Design the insulating body for the live parts of a two-pole 240 V, 30 A outdoor switch, 60,000 a year, on an earthed steel floor. From the rotor's axis and the mid-plane between poles at ±17.5 mm, line lugs sit at +46, fuse clips at +25 and -13, load lugs at (±32.5, -16), blade jaws 14 mm right of each pole at +46 and +25, a 37 x 20 mm neutral bar at (0, -36) with its own 3.5 mm screw at (13.5, -31) and an M4 bonding screw to the floor at (13.5, -41), and M4 floor screws at (-38.5, 2) and (48.5, 48). The rotor's bar, 15.6 mm across at its notched disc 42.8 mm right of the mid-plane and tapering 0.5° a side to the left, turns 36°, 37.1 mm above the floor, and can lift a welded jaw with 190 N; fuses 14.3 mm across lie 53.6 mm up, only those with a groove 3 mm wide and 10 mm across, 3 mm from the load end, may seat, fingers must reach their middles, and insulation needs 5.5 mm through air and 6.3 mm over surfaces.

This body sits beside arcs and hot clips, so I compression mould it in BMC, a thermoset that won't melt.

- **Levels:** clips and lugs stand on a deck 37.6 mm above the floor. The jaws stand 20 mm lower, so they can reach up to the blades at the rotor's axis.
- **Fuse check:** ribs 2.3 mm thick at the root and 10 mm apart enter the groove. A plain ferrule lands on them more than 5 mm above its seat.
- **Insulation:** barriers rise 62.6 mm between the poles and drop to 48.6 mm beside the fuses' middles for fingers. Each lug screw has its own pocket behind, under a 3 mm deck. The distances are to be measured.
- **Rotor:** one side core forms two closed bearings, each about 8.7 mm long at the axis, with 0.15 mm radial clearance. A stop 12 mm wide at its root limits the turn.
- **Contacts:** low ribs keep clips and straps square with 0.1 mm play. Blind holes 8.5 mm deep take brass inserts for the clip screws.
- **Moulding:** walls and pockets have 1° draft.

CAD program (CadQuery, mm):

```python
"""Base. The rotor's axis is at y = 0, the mid-plane between the poles at x = 8, the steel floor at z = 5.4."""

from math import radians, tan
import cadquery as cq

T = 1.2
FOOT = 3
FLOOR = FOOT + 2 * T
ROTOR_Z = 42.5
POLES, DRAFT, PLINTH, DECK, LOW_WALL, BARRIER, WALL = (-9.5, 25.5), 1, 23, 43, 54, 68, 3
DISC_X = 50.8
DISC_T = 5.8
BAR_R = 7.8
BAR_L = 50.5
BAR_DRAFT = 0.5
STOP_W, STOP_R = 12, 24  # the base's stop in the rotor's notch
BLADE_OFF = 14
STRIP_W = 11
JAW_RIVET = 2.5
FUSE_D = 14.3
FUSE_L = 50.8
FUSE_Y = 6
FUSE_Z = 59
GROOVE_AT, GROOVE_W, GROOVE_D, REJECT_T = 3, 3, 10, 2.3  # the class R groove, and the base's ribs that enter it
GROOVE_Y = FUSE_Y - FUSE_L / 2 + GROOVE_AT
CLIP_Y = (FUSE_Y - 19, FUSE_Y + 19)
SEAT_PLAY = 0.1
INSERT_D = 5.6
INSERT_L = 8
LINE_Y, LOAD_Y, LOAD_OFF = 46, -16, 15
LUG = 11
JAWS = [(x, y) for y in (LINE_Y, CLIP_Y[1]) for x in POLES]
LUGS = [(x, LINE_Y) for x in POLES] + [(POLES[0] - LOAD_OFF, LOAD_Y), (POLES[1] + LOAD_OFF, LOAD_Y)]
CLIPS = [(x, y) for y in CLIP_Y for x in POLES]
NEUTRAL_X, NEUTRAL_Y, NEUTRAL_L, TIER_W = sum(POLES) / 2, -36, 37, 10
FIX_X = 13.5
EAR_Z, EARS = FLOOR + 6, [(-30.5, 2), (56.5, 48)]
BOND_AT = (NEUTRAL_X + FIX_X, NEUTRAL_Y - TIER_W / 2)


def drafted(blocks, floor=FLOOR):
    """Blocks (x0, x1, y0, y1, top) that rise from this level with draft."""
    body = cq.Workplane("XY")
    for x0, x1, y0, y1, top in blocks:
        body = body.union(
            cq.Workplane("XY", origin=(x0, y0, floor))
            .rect(x1 - x0, y1 - y0, centered=False)
            .extrude(top - floor, taper=DRAFT)
        )
    return body


def rotor_bar(radius, start, end):
    """A drafted round along z that has this radius at the disc's back, z = 0."""
    slope = tan(radians(BAR_DRAFT))
    return cq.Solid.makeCone(radius + start * slope, radius + end * slope, end - start, cq.Vector(0, 0, start))


def base_hollows():
    """Cored from behind; each lug screw has a pocket to itself"""
    under_deck, under_plinth = DECK - WALL, PLINTH - WALL
    pockets = [(NEUTRAL_X + x0, NEUTRAL_X + x1, -22.2, -10, under_deck) for x0, x1 in ((-39, -23), (-12, 12), (23, 39))]
    pockets += [(NEUTRAL_X - 18.5, NEUTRAL_X + 8.5, -46, -25, under_plinth)]
    for x in POLES:
        pockets += [(x - 10.5, x + 5.3, 30.5, 58, under_deck), (x - 10.5, x + 19.5, -7, 21, under_plinth),
                    (x + 8.5, x + 21, 24, 58, under_plinth - 2)]
    return drafted(pockets)


def base_bore():
    axis = cq.Plane(origin=(DISC_X, 0, ROTOR_Z), normal=(1, 0, 0))
    return rotor_bar(BAR_R + 0.15, -BAR_L, 40).moved(axis.location)


def rejector():
    """Ribs that enter a class R fuse's groove, and keep a plain ferrule out of its clip"""
    w, rib = LOAD_OFF - LUG / 2 - SEAT_PLAY, GROOVE_Y + REJECT_T / 2
    groove, ferrule = GROOVE_D / 2, FUSE_D / 2
    return (
        cq.Workplane("XY", origin=(0, rib, DECK))
        .polyline([
            (-w, 0), (-w, -8.5), (w, -8.5), (w, 0),
            (groove, 0), (groove, -REJECT_T), (ferrule, -REJECT_T), (ferrule, -REJECT_T - GROOVE_AT),
            (-ferrule, -REJECT_T - GROOVE_AT), (-ferrule, -REJECT_T), (-groove, -REJECT_T), (-groove, 0),
        ])
        .close()
        .extrude(FUSE_Z + 1 - DECK, taper=DRAFT)
    )


end, left, right, w0, w1 = POLES[0] - 26.5, POLES[0] - 14.7, POLES[1] + 24.7, NEUTRAL_X - 22.5, NEUTRAL_X + 22.5
blocks = [(left, right, -12, 61, PLINTH), (end, right, -25, -7.4, DECK),  # plinth, load shelf
          (left, left + 4.4, -12, 61, DECK), (left, left + 4.4, 14, 61, BARRIER),  # outer barrier
          (end, end + 6.5, -25, -7.4, DECK + 5),  # lug rib
          (end, LUGS[2][0], -11, -7.4, LOW_WALL), (LUGS[3][0], right, -11, -7.4, LOW_WALL),  # walls behind the load lugs
          (w0, w1, -25, -19.3, BARRIER),  # fuse stop
          (w0, w1, -49, -21, PLINTH), (w0, w0 + 3.8, -49, -21, LOW_WALL), (w1 - 3.8, w1, -49, -21, LOW_WALL),  # neutral well
          (right - 3, DISC_X + DISC_T, -STOP_W / 2, STOP_W / 2, ROTOR_Z - STOP_R)]  # rotor stop
blocks += [(x - 7, x + 7, y - 10, y + 8, EAR_Z) for x, y in EARS]
seat, clip_ribs, jaw_ribs = STRIP_W / 2 + SEAT_PLAY, [], []
for x in POLES:  # the barriers are low beside the fuses' middles, for a finger
    blocks += [(x - 14.7, x + 7.4, 16, 61, DECK), (x + 20, x + 24.7, -25, 61, LOW_WALL),  # line shelf, wall
               (x + 20, x + 24.7, 14, 61, BARRIER), (x + 20, x + 24.7, -25, -7.4, BARRIER),  # arc barrier, load barrier
               (x - 14.7, x + 7.4, 31.3, 35.7, BARRIER), (x - 14.7, x - 5, 40, 52, DECK + 5),  # fuse stop, lug rib
               (x + 14.7, x + 24.7, -10.5, 11.5, LOW_WALL)]  # rotor bearing
    clip_ribs += [(x - 12, x + 5, y0, y1, DECK + 2.5) for y0, y1 in ((17.2, CLIP_Y[1] - seat), (CLIP_Y[1] + seat, 33))]
    jaw_ribs += [(x + 5, x + 22, y0, y1, PLINTH + 3) for y0, y1 in ((17.2, CLIP_Y[1] - seat), (CLIP_Y[1] + seat, LINE_Y - seat), (LINE_Y + seat, 54))]
fork = rejector()
posts = [(NEUTRAL_X + s * (NEUTRAL_L + 7) / 2, NEUTRAL_Y - TIER_W - 2) for s in (-1, 1)]

base = (
    drafted(blocks)
    .union(drafted(clip_ribs, DECK))  # seats that keep clips, straps and jaws square
    .union(drafted(jaw_ribs, PLINTH))
)
for x in POLES:
    base = base.union(fork.translate((x, 0, 0)))
base = base.union(
    cq.Workplane("XY", origin=(0, 0, FLOOR))
    .pushPoints(posts)
    .circle(3.5)  # posts of the neutral well
    .extrude(LOW_WALL - FLOOR, taper=DRAFT)
)
base = base.cut(base_hollows()).cut(base_bore())
base = base.cut(
    cq.Workplane("XY", origin=(0, 0, DECK)).pushPoints(CLIPS).circle(INSERT_D / 2).extrude(-(INSERT_L + 0.5))
)
for places, z, d, depth in (([(NEUTRAL_X + FIX_X, NEUTRAL_Y + TIER_W / 2)], PLINTH, 3.1, 14.5), (posts, LOW_WALL, 2.5, 7),
                            ([(x + BLADE_OFF, y) for x, y in JAWS], PLINTH, 2 * JAW_RIVET, 2), (LUGS, DECK, 4.5, WALL),
                            (EARS, EAR_Z, 4.7, EAR_Z - FLOOR), ([BOND_AT], PLINTH, 5, PLINTH - FLOOR)):
    base = base.cut(
        cq.Workplane("XY", origin=(0, 0, z)).pushPoints(places).circle(d / 2).extrude(-depth, taper=BAR_DRAFT)
    )

result = base
```
